- Seals the screwed cap on the bottom outlet of a drone's spray tank, which holds 10 litres.
- Neck: its flat mouth faces down, 40 mm outside and 34.8 mm inside.
- Cap: a flat floor in a shallow round seat of 40 mm. Tightened by hand, it comes to 2 mm from the neck's mouth.
- A filter basket 22.9 mm across stands in the middle of the cap and passes through the seal.
- The cap is taken off to clean the filter. The seal should stay in it.
- Pressure: the tank's own head, under 0.05 bar, and the pump's suction.
- Pesticides and water, -20 to 50 °C.
- 2,000 a year.

Pressure is low, but the cap is opened often and only tightened by hand. A flat rubber ring does this, and one stroke of a steel-rule die cuts it from sheet. EPDM suits water-based sprays.

The sheet is 2.5 mm thick. In the 2 mm gap it is squeezed by a fifth, which seals on a moulded face without much torque.

The outside is 40.4 mm in a 40 mm seat, so the ring holds itself in the cap when that comes off. The hole is 28 mm, which leaves 2.5 mm round the filter basket and a ring 6.2 mm wide. That covers nearly the whole of the neck's 2.6 mm rim even if the cap sits a little off centre.

The model, in build123d:

```python
"""Outlet gasket."""

from build123d import *

OUTLET_GASKET_T = 2.5
OUTLET_D = 40
ADD = Mode.ADD


def outline(points, z=0, corner=0, on=Plane.XY):
    with BuildSketch(on.offset(z)) as sketch:
        with BuildLine():
            Polyline(*points, close=True)
        make_face()
        if corner:
            fillet(sketch.vertices(), corner)
    return sketch.sketch


def spun(profile, at=((0, 0),), on=Plane.XY, mode=ADD):
    """Revolves a profile of (radius, height) about the plane's normal, at each place."""
    solid = Solid.revolve(outline(profile, on=Plane.XZ).face(), 360, Axis.Z)
    add([solid.moved(on.location * Pos(*place)) for place in at], mode=mode)


def sleeve(outer, inner, z0, z1, on=Plane.XY):
    with BuildPart() as tube:
        spun([(inner / 2, z0), (outer / 2, z0), (outer / 2, z1), (inner / 2, z1)], on=on)
    return tube.part


def gasket_sizes(neck):
    return neck + 0.4, neck - 12


result = sleeve(*gasket_sizes(OUTLET_D), 0, OUTLET_GASKET_T)
```
